This rail joins two corner blocks along one side of a drone's square centre frame. Datum: the middle of its outer face, 40 mm below the frame's top.
- Corner blocks: 76 high, lying behind the outer face, 2 mm in. Each has M5 threads 96 from the middle, at heights -28, 0 and 28. Their flanks begin 137.1 from the middle.
- Tube clips bolt through the face with M5 at 116, heights ±28.
- Top plate: M4 screws at ±50, 14 in from the face, needing threads in the rail.
- Floor tray, inside: M4 from below at -50, 0 and 50, also 14 in.
- M6 screws pass top and bottom at ±105, 8 in.
- Load: 230 N m of bending in the upright plane at peak thrust.
- Outdoors, in spray, washed daily. 800 a year.

The bending is upright and the plates need ledges at top and bottom, so a channel suits: 80 high, 25 deep, web 2, flanges 2.2. I saw it from 6063-T6 stock to 274 long, which ends just short of the blocks' flanks.

The weakest section is at the M6 screws, ±105 from the middle, where each flange is milled to 1.95 and has a 6.6 hole. There 230 N m gives about 50 MPa, even if the blocks take none of it, against a yield of about 170. At the plate screws, ±50 from the middle, it gives about 47.

Between the flanges the stock leaves 75.6, too little for a 76 block. Each end is therefore milled to 76.1 from 80 outward, with 6 mm corner radii. All holes are drilled in a jig, so the two rails and the blocks match. The top holes at ±50 are 5.4 for M4 clinch nuts, because a 2.2 flange is too thin for a useful thread. Thirteen flutes, 0.5 deep, mark the outer face. The rail is anodised against the spray.

CAD program (FreeCAD, mm):

```python
"""Side rail."""

import FreeCAD as App
import Part
from FreeCAD import Vector

CLEAR = {3: 3.4, 4: 4.5, 5: 5.5, 6: 6.6, 8: 9}
CLINCH_HOLE = {4: 5.4, 5: 6.4}
SHEET = 2
FRAME = 190  # centre to the outer face of a rail
RAIL_H, RAIL_W, RAIL_END, RAIL_FLANGE = 80, 25, 137, 2.2
NODE_H = RAIL_H - 2 * SHEET
RAIL_SEAT, RAIL_SEAT_FROM, RAIL_SEAT_R = NODE_H + 0.1, 80, 6  # each end of a rail is milled to take its node
RAIL_FLUTES, RAIL_FLUTE_PITCH, RAIL_FLUTE = 13, 10, (56, 4, 0.5)  # in the side rails' faces: length, width and depth
RAIL_SCREW_AT, CLIP_AT, SCREW_ROW = 96, 116, 28
POST_LINE, POST_AT = 182, (105, 182)
FLANGE_LINE, FLANGE_SCREW = 176, 50  # screws in the rails' flanges
UP, DOWN = Vector(0, 0, 1), Vector(0, 0, -1)
SIGNS = (1, -1)


def along(half):
    """A half outline and its mirror image in the second coordinate."""
    return [*half, *[(p[0], -p[1]) for p in half[::-1]]]


def drilled(at, way, d, depth):
    """The cutter of a hole that starts at a point and goes that way."""
    return Part.makeCylinder(d / 2, depth, Vector(*at), way)


def pm(half):
    return -half, half


WEB_SCREWS = [(RAIL_SCREW_AT, z) for z in (-SCREW_ROW, 0, SCREW_ROW)]
CLIP_SCREWS = [(CLIP_AT, z) for z in pm(SCREW_ROW)]
TRAY_SCREWS = (-FLANGE_SCREW, 0, FLANGE_SCREW)


def rail_holes():
    """A rail lies along x with its web's outer face on y = 0 and its flanges toward -y."""
    line = FLANGE_LINE - FRAME
    holes = [drilled((s * x, 0, z), Vector(0, -1, 0), CLEAR[5], SHEET) for s in SIGNS for x, z in WEB_SCREWS + CLIP_SCREWS]
    holes += [drilled((x, line, RAIL_H / 2), DOWN, CLINCH_HOLE[4], RAIL_FLANGE) for x in pm(FLANGE_SCREW)]
    holes += [drilled((x, line, -RAIL_H / 2), UP, CLEAR[4], RAIL_FLANGE) for x in TRAY_SCREWS]
    holes += [drilled((x, POST_LINE - FRAME, t * RAIL_H / 2), Vector(0, 0, -t), CLEAR[6], RAIL_FLANGE) for x in pm(POST_AT[0]) for t in SIGNS]
    return holes


def rail_section():
    inside = RAIL_H / 2 - RAIL_FLANGE
    points = along([(0, RAIL_H / 2), (-RAIL_W, RAIL_H / 2), (-RAIL_W, inside), (-SHEET, inside)])
    corners = [Vector(-RAIL_END, y, z) for y, z in points]
    return Part.Face(Part.makePolygon(corners + corners[:1]))


def rail_seat(x):
    """The milled pocket centred on a rail's end."""
    half = RAIL_END - RAIL_SEAT_FROM
    seat = Part.makeBox(2 * half, RAIL_W, RAIL_SEAT, Vector(x - half, -SHEET - RAIL_W, -RAIL_SEAT / 2))
    corners = [e for e in seat.Edges if e.BoundBox.YLength > RAIL_W / 2]
    return seat.makeFillet(RAIL_SEAT_R, corners)


def rail_flute(x):
    length, width, depth = RAIL_FLUTE
    r, end = width / 2, (length - width) / 2
    a, b = Vector(x + r, 0, -end), Vector(x + r, 0, end)
    c, d = Vector(x - r, 0, end), Vector(x - r, 0, -end)
    slot = Part.Wire([
        Part.LineSegment(a, b).toShape(),
        Part.Arc(b, Vector(x, 0, length / 2), c).toShape(),
        Part.LineSegment(c, d).toShape(),
        Part.Arc(d, Vector(x, 0, -length / 2), a).toShape(),
    ])
    return Part.Face(slot).extrude(Vector(0, -depth, 0))


rail = rail_section().extrude(Vector(2 * RAIL_END, 0, 0))
rail = rail.cut([rail_seat(x) for x in pm(RAIL_END)])
rail = rail.cut([rail_flute((i - (RAIL_FLUTES - 1) / 2) * RAIL_FLUTE_PITCH) for i in range(RAIL_FLUTES)])
rail = rail.cut(rail_holes())

result = rail.removeSplitter()
Part.show(result)
```
